A hollow shaft carries drive along a robot's forearm, from a belt pulley at the rear to a reducer at the front. Positions in mm from the rear bearing's front face, positive rearward.
- Rear bearing: 50 bore, 16 wide, from 0 to 16. It locates the shaft both ways.
- Pulley: from 23 to 47, with a splined bore, module 1, 46 teeth. It slides on from the rear, after the bearing.
- Front: a separate end piece begins at −949. Its plain spigot, 40.06 across and 40 long, is pressed in.
- A second shaft, 28.6 across, turns inside at another speed.
- The forearm's walls have 60 mm holes for it.
- Torque 66 N m at peak.
- 1,000 a year.

A solid bar would have to be drilled for a metre, so I start from 42CrMo4 tube, 50.8 × 38.1, and machine only its ends. The bore leaves nearly 5 mm all round the inner shaft, and the outside passes the 60 mm holes.

At the rear, the two seats step down toward the end, so that bearing and pulley slide on in turn. A ground journal of 50.01 carries the bearing between two circlip grooves. Then comes a neck of 43.4, where the hob runs out, and 14 mm of spline, 47.8 over the teeth.

The neck is the weakest place, with 2.65 mm of wall. At 66 N m its shear stress is 16 × 66,200 × 43.4 / π(43.4⁴ − 38.1⁴) = 10 N/mm², so the tube is ample.

At the front the bore is opened to 40 for 42 mm, which lets the spigot go home against the tube's end.

The model, in CadQuery:

```python
"""A4 shaft."""

import math
import cadquery as cq

SNUG = 0.01
BEARING = (50, 80, 16)  # 6010: bore, outside, width
CIRCLIP = (47, 2.15)  # DIN 471: groove's diameter and width


def polar(radius, angle):
    return radius * math.cos(math.radians(angle)), radius * math.sin(math.radians(angle))


def groove(d, floor, z, width):
    """Four corners of a turned outline."""
    return [(d / 2, z), (floor / 2, z), (floor / 2, z + width), (d / 2, z + width)]


JOURNAL_D = BEARING[0] + SNUG
MODULE, TEETH = 1, 46
PITCH_R = MODULE * TEETH / 2
SPLINE_TIP = PITCH_R + 0.9 * MODULE
SPLINE_NECK = PITCH_R - 1.3 * MODULE  # the radius at which the hob runs out
PULLEY_Z = (23, 49)
PULLEY_W = 24
TUBE_L = 996
PILOT_L = 40
A4_TUBE = (50.8, 38.1, 40)
A4_JOINT, A4_JOURNAL = PULLEY_Z[0] + PULLEY_W - TUBE_L, (-6, 21)
A4_SPLINE = (33, PULLEY_Z[0] + PULLEY_W)
JOINT_LEAD, JOURNAL_LEAD, SPLINE_LEAD = 0.5, 0.5, 1

# The corners (r, z) of the turned outline
A4_SHAFT = [
    (A4_TUBE[2] / 2, A4_JOINT + JOINT_LEAD),
    (A4_TUBE[2] / 2 + JOINT_LEAD, A4_JOINT),
    (A4_TUBE[0] / 2, A4_JOINT),
    (A4_TUBE[0] / 2, A4_JOURNAL[0]),
    (JOURNAL_D / 2, A4_JOURNAL[0]),
    *groove(JOURNAL_D, CIRCLIP[0], -CIRCLIP[1], CIRCLIP[1]),
    *groove(JOURNAL_D, CIRCLIP[0], BEARING[2], CIRCLIP[1]),
    (JOURNAL_D / 2, A4_JOURNAL[1] - JOURNAL_LEAD),
    (JOURNAL_D / 2 - JOURNAL_LEAD, A4_JOURNAL[1]),
    (SPLINE_NECK, A4_JOURNAL[1]),
    (SPLINE_NECK, A4_SPLINE[0]),
    (SPLINE_TIP, A4_SPLINE[0]),
    (SPLINE_TIP, A4_SPLINE[1] - SPLINE_LEAD),
    (SPLINE_TIP - SPLINE_LEAD, A4_SPLINE[1]),
    (A4_TUBE[1] / 2, A4_SPLINE[1]),
    (A4_TUBE[1] / 2, A4_JOINT + PILOT_L + 2),
    (A4_TUBE[2] / 2, A4_JOINT + PILOT_L + 2),
]

BACKLASH = 0.08  # of the module: off each tooth


def half_tooth(radius):
    """Half the angle that a 20 degree involute tooth takes at that radius."""
    pressure = math.radians(20)
    there = math.acos(min(PITCH_R * math.cos(pressure) / radius, 1))
    return math.degrees((math.pi / 2 - BACKLASH) * MODULE / (2 * PITCH_R) + math.tan(pressure) - pressure - math.tan(there) + there)


def spot(radius, k, side):
    """A point on a flank of tooth k."""
    return polar(radius, 360 * k / TEETH + side * half_tooth(radius))


def teeth(z0, z1):
    """A spline with a tooth on +x."""
    root, tip = PITCH_R - 1.25 * MODULE, PITCH_R + MODULE
    profile = cq.Workplane("XY", origin=(0, 0, z0)).moveTo(*spot(root, 0, -1))
    for k in range(TEETH):
        if k:
            profile = profile.lineTo(*spot(root, k, -1))
        profile = (
            profile.threePointArc(spot(PITCH_R, k, -1), spot(tip, k, -1))
            .lineTo(*spot(tip, k, 1))
            .threePointArc(spot(PITCH_R, k, 1), spot(root, k, 1))
        )
    return profile.close().extrude(z1 - z0)


shaft = cq.Workplane("XZ").polyline(A4_SHAFT).close().revolve(360, (0, 0, 0), (0, 1, 0))

# The gaps of the spline
gaps = (
    cq.Workplane("XY", origin=(0, 0, A4_SPLINE[0]))
    .circle(100)
    .extrude(A4_SPLINE[1] - A4_SPLINE[0])
    .cut(teeth(*A4_SPLINE))
)

result = shaft.cut(gaps)
```
